Please design the cap in the middle of each wheel of a toy loader. There are four per toy, so 800,000 a year. It should look like a real machine's hub with its ring of bolts, and it is also part of what keeps the wheel on.

Measure from the floor of the wheel's recess, z = 0, outward.
- The recess is 21.6 mm across and 2.5 mm deep, then opens outward.
- Its floor is 1.5 mm thick, with a 3.1 mm hole in the middle.
- A screw goes through cap and wheel into the axle. Its shoulder, 3 mm thick and 5 mm long, seats on the axle's end, flush with the inner side of that floor. Its head is 4.2 mm across and 1.7 mm high.
- A child may pull the wheel outward with 90 N, and all of it reaches the screw's head through the cap.
- The cap may stand up to 12 mm high. Indoor use.

The screw's shoulder settles the main size. Of its 5 mm, the wheel's floor takes 1.5, so the cap is 3.5 mm thick under the head and the wheel has no slack.

The 90 N runs straight from the wheel's floor through a solid centre, 7 mm across, into the head. The ring under the head is (4.2² - 3.1²) x π/4 = 6.3 mm², which gives 14 MPa. ABS bears that, and moulds crisp detail in its own colour, so there is nothing to paint.

Round the centre the back is hollow, to keep the wall even, and an outer rim 21.2 mm across rests in the recess. The cap is 8 mm high. The head lies 2.8 mm below its face in a well of 4.6 mm, away from fingers.

Sixteen flutes, eight bolts and four notches all face outward, so a plain two-part mould forms them. It parts at the rim and is gated there, where the wheel hides the mark; the gate must be trimmed flush.

The part in FreeCAD (millimetres):

```python
"""Hub cap."""

from math import cos, radians, sin

import FreeCAD as App
import Part
from FreeCAD import Vector

SIDES = (-1, 1)
ORIGIN, Z = Vector(0, 0, 0), Vector(0, 0, 1)


def polar(r, angle):
    return r * cos(radians(angle)), r * sin(radians(angle))


THIN = 1.5
SHOULDER_D, SHOULDER_L = 3, 5  # a wheel screw's shoulder seats on the axle's end, so tightening doesn't draw the wheel in
CAP_R = 10.6
CAP_FLOOR = SHOULDER_L - THIN
CAP_HOLE = SHOULDER_D + 0.1


def sectors(r0, r1, angles, arc, a, b):
    """Ring sectors, centred on the given angles, from height a to b."""
    base = Vector(0, 0, a)
    sector = Part.makeCylinder(r1, b - a, base, Z, arc).cut(Part.makeCylinder(r0, b - a, base))
    return [sector.rotated(ORIGIN, Z, angle - arc / 2) for angle in angles]


def make_hub_cap():
    profile = [(CAP_HOLE / 2, 0), (3.5, 0), (3.6, 5.6), (4.6, 5.6), (5.3, 4.6), (7, 4.4), (8.2, 2.2), (8.9, 1.8), (9, 0), (CAP_R, 0), (CAP_R - 0.1, 4), (8, 6.6),
               (6.4, 6.6), (5.7, 8), (2.4, 8), (2.3, CAP_FLOOR), (CAP_HOLE / 2, CAP_FLOOR)]
    outline = Part.makePolygon([Vector(r, 0, z) for r, z in profile + profile[:1]])
    cap = Part.Face(outline).revolve(ORIGIN, Z, 360)
    flute = Part.makeBox(2.4, 0.8, 9 - 7.4, Vector(4.5 - 2.4 / 2, -0.8 / 2, 7.4))
    cap = cap.cut([flute.rotated(ORIGIN, Z, i * 360 / 16) for i in range(16)])
    cap = cap.cut(sectors(8.9, 12, range(45, 360, 90), 26, 4.1, 9))
    bolts = [polar(9, a + s * 17.5) for a in range(0, 360, 90) for s in SIDES]
    seats = [Vector(x, y, 4.6) for x, y in bolts]
    cap = cap.cut([Part.makeCylinder(2.4 / 2, 9 - 4.6, seat) for seat in seats])
    return cap.fuse([Part.makeCylinder(1.4 / 2, 5.6 - 4.6, seat) for seat in seats]).removeSplitter()


result = make_hub_cap()
Part.show(result)
```
